A rented robot arm is bolted to a pedestal through this part, which stays on the arm and travels with it. Positions are from the arm's vertical axis.

- Below: a 300 mm square pedestal flange, to be covered. Four M10 bolts come up on a 220 mm square and stand 8 mm proud.
- Above: the arm's foot, 236 mm across. Four M10 screws come down on a 195 mm circle at 30°, 150°, 210° and 330° and reach 13 mm below the foot. Two 8 mm dowels on the same circle, at 45° and 135°, go 14 mm deep.
- Load: 340 N m of tipping in any direction, plus about 45 kg.
- It may fill a 400 mm square and weigh 16 kg.
- The pedestal bolts are undone at every rental. Indoors, wiped with damp cloths.
- 200 a year.

The threads are used at every rental, so I choose steel over aluminium. S235 plate is cheap, and the mass limit allows it: 330 × 330 × 15.88 mm weighs about 13.4 kg.

The thickness follows from what goes in. The dowels need 14 mm and the foot's screws 13 mm, and 15.88 mm stock holds both. A side of 330 mm covers the flange with 15 mm to spare all round.

The outline is cut by laser. The holes are then drilled and tapped, because dowels and threads need truer holes than the laser leaves. The four threads from below are blind, 10 mm deep: the bolts end 2 mm short of the bottom, and these holes do not show on top. Tipping along a diagonal is the worst case and loads one with about 340/0.311 = 1,090 N.

Corners have a 16 mm radius and edges a 0.5 mm chamfer, which also helps the paint to hold. Three spare holes carry nothing.

The model, in build123d:

```python
"""Mounting plate."""

import math
from build123d import *

TIGHT = 0.02
PLATE_W, PLATE_R = 330, 16
PLATE_T, PLATE_BREAK = 15.88, 0.5  # stock plate; the chamfer on its edges and open holes
PLATE_HOLES = ((-100, -72, 8.5), (100, -72, 8.5), (122, 140, 12))  # spare holes, which carry nothing
ANCHOR_PITCH, ANCHOR_THREAD = 220, 10  # the plate stands on a pedestal: four M10 come up into it through the pedestal's flange
BOLT_PCD, BOLT_M, BOLT_ANGLES = 195, 10, (30, 150, 210, 330)  # all go down into the steel plate
BASE_DOWEL = 8
BASE_DOWEL_ANGLES = (45, 135)
UP = (Align.CENTER, Align.CENTER, Align.MIN)


def ring_of(pcd, angles, z=0):
    """Points on a bolt circle."""
    return [(pcd / 2 * math.cos(math.radians(a)), pcd / 2 * math.sin(math.radians(a)), z) for a in angles]


with BuildPart() as plate:
    with BuildSketch():
        RectangleRounded(PLATE_W, PLATE_W, PLATE_R)
    extrude(amount=PLATE_T)
    chamfer(plate.edges().filter_by(Plane.XY), PLATE_BREAK)
    with Locations(*ring_of(BOLT_PCD, BOLT_ANGLES)):
        Hole(BOLT_M / 2)
    with Locations(*ring_of(BOLT_PCD, BASE_DOWEL_ANGLES)):
        Hole((BASE_DOWEL - TIGHT) / 2)
    for x, y, d in PLATE_HOLES:
        with Locations((x, y, PLATE_T)):
            CounterSinkHole(d / 2, d / 2 + PLATE_BREAK, counter_sink_angle=90)
    with GridLocations(ANCHOR_PITCH, ANCHOR_PITCH, 2, 2):
        Cylinder(BOLT_M / 2, ANCHOR_THREAD, align=UP, mode=Mode.SUBTRACT)

result = plate.part
```
